Inside each end plate of a fuser frame a light paper-path arm turns on a stud, and it has to run clear of the plate. The arm's hub is made for a 3.5 mm journal and lies between 7 and 17 mm from the plate's inner face; the plate is 2 mm steel with a 4.1 mm hole. The arm puts no more than 10 N across the middle of its hub. Two are used in each frame, which makes 12,000 a year.

The arm needs a thin journal held off the plate. A separate spacer would do that, but a solid shoulder does it without another piece. The shoulder is 6 mm in diameter and 7 mm high, so its end sets the hub's position.

The stud is headed from C10C wire as thick as that shoulder. Both the 3.5 mm journal and the 4 mm tail are extruded down from it. The tail is staked behind the plate to a head of 5.5 mm, while the shoulder bears on the other face.

The journal ends 18.5 mm from the plate, 1.5 mm past the hub, with a 0.5 mm chamfer. With 10 N at the hub's middle, bending at the shoulder is 10 × 5 / 4.2 mm³ = 12 MPa. The piece is nickel plated.

The part in CadQuery (millimetres):

```python
"""Arm stud."""

import cadquery as cq

PLATE_T = 2
ARM_STUD_COLLAR = (6, 7)
ARM_STUD_D = 3.5
ARM_STUD_L = 18.5
END_CHAMFER = 0.5
SMALL_TAIL = (4, 5.5, 0.6)  # d, head_d, head_h


def chamfered_end(d, z, c=END_CHAMFER):
    return [(d / 2, z - c), (d / 2 - c, z), (0, z)]


def staked(tail, blank=False):
    """The tail that passes the plate below z = 0: with its hollow head as staked, or as it is made."""
    d, head_d, head_h = tail
    r = d / 2
    z = -PLATE_T - head_h * ((head_d / d) ** 2 if blank else 1)
    hollow = [(0, z + r / 2), (0.45 * r, z + 0.4 * r), (0.6 * r, z)]
    if blank:
        return [*hollow, (r - 0.3, z), (r, z + 0.3), (r, 0)]
    return [*hollow, (head_d / 2 - 0.2, z), (head_d / 2, z + 0.2), (head_d / 2, -PLATE_T), (r, -PLATE_T), (r, 0)]


def collar(d, h, next_d):
    return [(d / 2, 0), (d / 2, h - 0.3), (d / 2 - 0.3, h), (next_d / 2, h)]


ARM_STUD_PROFILE = [*collar(*ARM_STUD_COLLAR, ARM_STUD_D), *chamfered_end(ARM_STUD_D, ARM_STUD_L)]
blank = False
profile = staked(SMALL_TAIL, blank) + ARM_STUD_PROFILE

result = cq.Workplane("XZ").polyline(profile).close().revolve(360, (0, 0, 0), (0, 1, 0))
```
